On each side of a rescue drone a claw presses a packed float against an upright rest. Design that rest. Datum: the middle of its length, at the height of the drone's arms.

- Float: soft pouch, 196 mm long and about 100 mm in diameter, narrowing from 97 mm front to back at 22 mm either side of its middle to 96 mm at 44 mm and about 60 mm at its ends, up to 0.5 kg, lying level with its axis 22 mm below the datum. It must fall freely when the claw opens and not snag.
- Bracket behind: four 2.2 mm thread-forming screws, 18 mm either side, at heights of +14 and -4 mm. Their heads are 1.8 mm high.
- Two 6 mm round posts, fixed by M3 screws from behind, keep the float from sliding endways. They stand 103 mm either side, 25 mm below the datum. The float can push one with 5 N, 48 mm out from the rest.
- A servo shelf lies 28 mm above the datum. Two arms of the bracket run out over the rest, 18 to 22 mm either side, with their undersides 20.5 mm above the datum.
- Salt spray.
- Made 100 times a year.

A float that has to drop cleanly wants a smooth, flat face, so this is a 2 mm plate. Phenolic laminate does not corrode and is light, and sheet can be routed at 100 a year without tooling.

The plate is 218 mm long to reach both posts, and 60 mm high in the middle, from 40 mm below the datum to 20 above. That covers the float's line of contact and all four bracket screws, and stays 0.5 mm under the bracket's arms and 8 mm under the servo shelf. Toward the ends it tapers, since only the posts need holding there.

The posts set the stress. A push of 5 N at 48 mm bends the plate beside the post with 240 N·mm. On about 16 mm of height that is 23 MPa, well within the laminate's strength. Two windows between the middle and the ends take out weight and leave a strip above and below. But they cross the float's line of contact: at 44 mm from the middle the pouch stands only 0.5 mm off the plate, and being soft it can press into them and catch on their lower edges as it falls. So the plate as drawn misses the need for a free fall, and the windows must be left out, which adds about 6 g. The outside corners are rounded, and the screw heads sit above the line of contact, where the pouch's round side stands about 3 mm or more off the plate.

CAD program (CadQuery, mm):

```python
"""Back plate."""

import cadquery as cq

PLATE = 2
CLEAR = {2: 2.2, 2.5: 2.7, 3: 3.4}
BACK_SCREW_Y = 18
BACK_SCREW_Z = (14, -4)
END_POST = (103, -25)
SIDES = (1, -1)


def both_halves(points):
    """The corners of one half, followed by their mirror image in x."""
    return points + [(-x, y) for x, y in points[::-1]]


BACK_SCREWS = [(s * BACK_SCREW_Y, z) for s in SIDES for z in BACK_SCREW_Z]
END_POSTS = [(s * END_POST[0], END_POST[1]) for s in SIDES]


def make_back_plate():
    y, z = END_POST
    plate = (
        cq.Workplane("XY")
        .polyline(both_halves([(78, -40), (y + 6, z - 4), (y + 6, z + 4), (30, 20)]))
        .close()
        .extrude(PLATE)
    )
    plate = plate.edges("|Z").edges("<Y").fillet(20)
    plate = plate.edges("|Z").edges("<X or >X").fillet(5)
    plate = plate.edges("|Z").edges(">Y").fillet(10)

    plate = (
        plate.faces(">Z")
        .workplane(origin=(0, 0, PLATE))
        .pushPoints(BACK_SCREWS)
        .hole(CLEAR[2] + 0.2)
        .faces(">Z")
        .workplane(origin=(0, 0, PLATE))
        .pushPoints(END_POSTS)
        .hole(CLEAR[3])
    )

    window = (
        cq.Workplane("XY")
        .polyline([(32, 6), (32, -30), (76, -30), (86, -22)])
        .close()
        .extrude(PLATE)
    )
    window = window.edges("|Z").edges(">X").fillet(3)
    window = window.edges("|Z").edges("<Y").edges(">X").fillet(6)
    window = window.edges("|Z").edges("<X").fillet(4)

    return plate.cut(window).cut(window.mirror("YZ"))


result = make_back_plate()
```
